Please design the stopper for the water tank of a mopping robot. Users pull it out at the tap, often with wet fingers, and push it back. The tank holds about 240 ml and gets tilted and carried.

The filler hole is 16 mm across and 2.3 deep, straight, with a small lead-in at the top. Round it lies a recess 1.3 deep, whose floor is the datum: a radius of 10.2 about the hole, tapering to a radius of 5 centred 20 mm to one side. Nothing may stand above the recess, since the tank slides in under a deck. While the robot mops, a pump draws water out, so air has to get in. Tap water, room temperature; 100,000 a year.

Silicone seals against a plain moulded hole and stands years of water, so I press the whole stopper from it as one piece.

A hollow skirt goes down the hole. It is 16.6 across where it seals, 0.3 oversize all round, with a wall of 2 mm that can give. Below the hole's edge it swells to a bead of 17.2, which snaps under the tank's cover and holds the stopper while the tank is carried. From there it tapers to 15.2, so it finds the hole by itself.

The flange is 1.2 thick and lies 0.1 below the rim of the recess. It runs out into a tab that ends 18.5 from the centre. The recess goes on to 25, so a fingernail gets in behind the tab. A 0.6 mm pinhole through the flange lets air follow the water; a tank held upside down may weep a drop there.

CAD program (build123d, mm):

```python
"""Fill plug. Lifted by its tab; a pinhole lets air follow the water."""

import math
from build123d import *

DRAFT = 0.6
FILL_D = 16


def disc(d, *centres):
    with BuildSketch() as sketch:
        with Locations(*centres or [(0, 0)]):
            Circle(d / 2)
    return sketch.sketch


def outline(points, r=0):
    """A polygon with corners of radius r; a point's third number rounds that corner alone."""
    turn = sum(a[0] * b[1] - a[1] * b[0] for a, b in zip(points, points[1:] + points[:1]))
    with BuildSketch() as sketch:
        Polygon(*[point[:2] for point in (points if turn > 0 else points[::-1])], align=None)
        if r:
            fillet(sketch.vertices(), r)
        for x, y, radius in (point for point in points if len(point) == 3):
            fillet(sketch.vertices().sort_by_distance((x, y, 0))[0], radius)
    return sketch.sketch


def hull(*circles):
    """The taut outline round circles (x, y, r), given anticlockwise."""
    def on(circle, angle):
        return circle[0] + circle[2] * math.cos(angle), circle[1] + circle[2] * math.sin(angle)
    pairs = list(zip(circles, circles[1:] + circles[:1]))
    leaves = [math.atan2(b[1] - a[1], b[0] - a[0]) - math.acos((a[2] - b[2]) / math.dist(a[:2], b[:2])) for a, b in pairs]
    with BuildSketch() as sketch:
        with BuildLine():
            for k, (a, b) in enumerate(pairs):
                sweep = (leaves[k] - leaves[k - 1]) % math.tau
                ThreePointArc(on(a, leaves[k - 1]), on(a, leaves[k - 1] + sweep / 2), on(a, leaves[k]))
                Line(on(a, leaves[k]), on(b, leaves[k]))
        make_face()
    return sketch.sketch


def prism(sketch, start, end, draft=DRAFT, along="z"):
    """The sketch extruded from start to end, narrowing by the draft. It is drawn in (x, y), (y, z) or (x, z)."""
    plane, sign = {"z": (Plane.XY, 1), "x": (Plane.YZ, 1), "y": (Plane.XZ, -1)}[along]
    solid = extrude(sketch, abs(end - start), taper=draft, mode=Mode.PRIVATE)
    if (end - start) * sign < 0:
        solid = solid.mirror(Plane.XY)
    return solid.moved(plane.location * Pos(0, 0, start * sign))


def pad(*args, **words):
    add(prism(*args, **words))


def turned(profile, at=(0, 0)):
    """A profile of (r, z) points revolved about an upright axis. Its seam lies at the rear."""
    return revolve(Plane.YZ * outline(profile), Axis.Z, mode=Mode.PRIVATE).moved(Pos(*at))


r = FILL_D / 2 + 0.3
with BuildPart() as plug:
    pad(hull((0, 0, r + 1.7), (15, 0, 3.5)) - disc(0.6), 0, 1.2, 0)
    add(turned([(r - 2, 0), (r - 2, -4.5), (r - 0.7, -4.5), (r + 0.3, -3.1), (r, -2.4), (r, 0)]))

result = plug.part
```
